Each valve bore of a chemical pump opens at the top of the PTFE pump block. This piece closes it.

Depths from the block's top face, in mm:
- Thread in the block: M56 x 2, 13 deep
- Plain bore: 54 down to 17, then 51
- Valve cage: 40 diameter, top at 17; it must be clamped down
- An outlet gallery crosses the bore from 25 downward and must stay open
- Nothing may stand above the top face
- Liquid beneath: up to 7 bar cold, 2 bar at 100 °C; acids including HF
- No rubber or metal in the seal
- Opened for cleaning with a hand tool
- Needed: 600 a year

With no rubber allowed, the plug has to seal by its own shape. Its lower end is a hollow tongue 51.3 across and 7 long, pressed into the 51 bore. Its wall is only 2.15 thick, so the liquid inside pushes it outward and the grip grows with pressure.

The floor of that hollow, 47 across, lands on the cage at depth 17. It is the plug's only stop, so tightening always clamps the cage. The tongue ends at 24, just above the gallery.

Liquid lifts the plug with about 1.4 kN. The M56 thread is 12 long, some 10 of it full, which gives about 1.6 MPa of shear with half the cylinder counted as thread.

Four 4 mm pin holes on a 35 circle take a spanner and keep the top flush. Turned from PTFE, then drilled.

The part in build123d (millimetres):

```python
"""Valve plug. It stops on the valve cage alone. Its tongue is hollow, so that the liquid presses it against the bore.

The tongue's lower end is on z = 0; the block's top face is at z = 24."""

from build123d import *

PLUG_THREAD = (56, 2)  # M56x2
PLUG_PRESS = 0.3
BODY_H = 216
VALVE_STEP = 140
UPPER_D = 51
CAGE_H = 41
INLET_HEAD_H = 18
CAGE_Z = VALVE_STEP + INLET_HEAD_H
PLUG_TONGUE_D, PLUG_TONGUE_ID, PLUG_TONGUE, PLUG_THREAD_L = UPPER_D + PLUG_PRESS, 47, 7, 12
PLUG_SEAT = CAGE_Z + CAGE_H
PLUG_H = BODY_H - PLUG_SEAT + PLUG_TONGUE
PLUG_CHAMFER = 1.3
PIN_D, PIN_DEPTH, PIN_CIRCLE = 4, 6, 35


def rod(d, z0, z1):
    return Solid.make_cylinder(d / 2, z1 - z0, Plane.XY.offset(z0))


def rims(part, d, *heights):
    """The circular edges of diameter d at these heights."""
    return [e for e in part.edges().filter_by(GeomType.CIRCLE)
            if abs(2 * e.radius - d) < 1e-3 and any(abs(e.arc_center.Z - z) < 1e-3 for z in heights)]


with BuildPart() as p:
    add([rod(PLUG_TONGUE_D, 0, PLUG_H), rod(PLUG_THREAD[0], PLUG_H - PLUG_THREAD_L, PLUG_H)])
    Hole(PLUG_TONGUE_ID / 2, PLUG_TONGUE)
    chamfer(rims(p, PLUG_THREAD[0], PLUG_H), PLUG_CHAMFER)
    chamfer(rims(p, PLUG_THREAD[0], PLUG_H - PLUG_THREAD_L), 0.8)
    chamfer(rims(p, PLUG_TONGUE_D, 0), 0.5)
    with Locations((0, 0, PLUG_H)), PolarLocations(PIN_CIRCLE / 2, 4):
        Hole(PIN_D / 2, PIN_DEPTH)

result = p.part
```
